Two lenses in our optical profiler each sit in a round aluminium cell. I need the part that holds a lens in its cell and still lets us take it out for cleaning.

Measure from the cell's mouth. The mouth is threaded M27 x 0.5, 4.5 mm deep. The lens is 25 mm across and weighs 11 g. It goes in through the thread and rests on a ledge at its far side, with its flat near face 4 mm below the mouth. A 20 mm beam runs along the axis and must be neither clipped nor spoiled by glare.

One cell points straight down, so there your part carries the lens, about 0.1 N. That cell's mouth is bolted against a flat face, so nothing may stand out of it. The fitter can reach the part only from the mouth.

The instrument lives in a clean, dry laboratory at 10 to 35 °C. We need 80 a year.

The cell already has a thread, so the part is a threaded ring that presses the lens onto its ledge.

It is 3.5 mm long. With its inner end on the lens, 4 mm down, its outer end stays 0.5 mm below the mouth and cannot touch the face bolted there. The 0.3 mm chamfers leave 2.9 mm of thread, nearly six turns, which is ample for a lens of 0.1 N.

The 22 mm bore clears the beam by 1 mm all round. It leaves a band (25 − 22)/2 = 1.5 mm wide bearing on the flat of the lens.

A slot 2 mm wide and 1 mm deep runs across the outer face, so a flat key can turn the ring from the mouth. Below the slot 2.5 mm of metal remains.

The ring is turned from aluminium 6061, which expands with the cell, and the slot is milled. Black anodising keeps the bore from throwing glare into the beam.

CAD program (OpenSCAD, mm):

```openscad
// Lens ring.

$fn = 96;

FAR = 400;  // a cut that runs right through
EDGE = 0.5;  // from the cell's mouth, z = 0, down to the ring's outer end
KEY_SLOT = 2;  // for a flat key that spans the bore
LIGHT_D = 20;
RING_THREAD = 27;
RING_T = 4;

// A round along Z from start to end, with chamfered ends.
module shaft(start, d, end, edge = EDGE) {
    rotate_extrude()
        polygon([
            [0, start],
            [d / 2 - edge, start],
            [d / 2, start + edge],
            [d / 2, end - edge],
            [d / 2 - edge, end],
            [0, end]
        ]);
}

difference() {
    shaft(EDGE, RING_THREAD, RING_T, edge = 0.3);
    cylinder(d = LIGHT_D + 2, h = 2 * FAR, center = true);
    translate([-KEY_SLOT / 2, -FAR, 0])
        cube([KEY_SLOT, 2 * FAR, 1.5]);
}
```
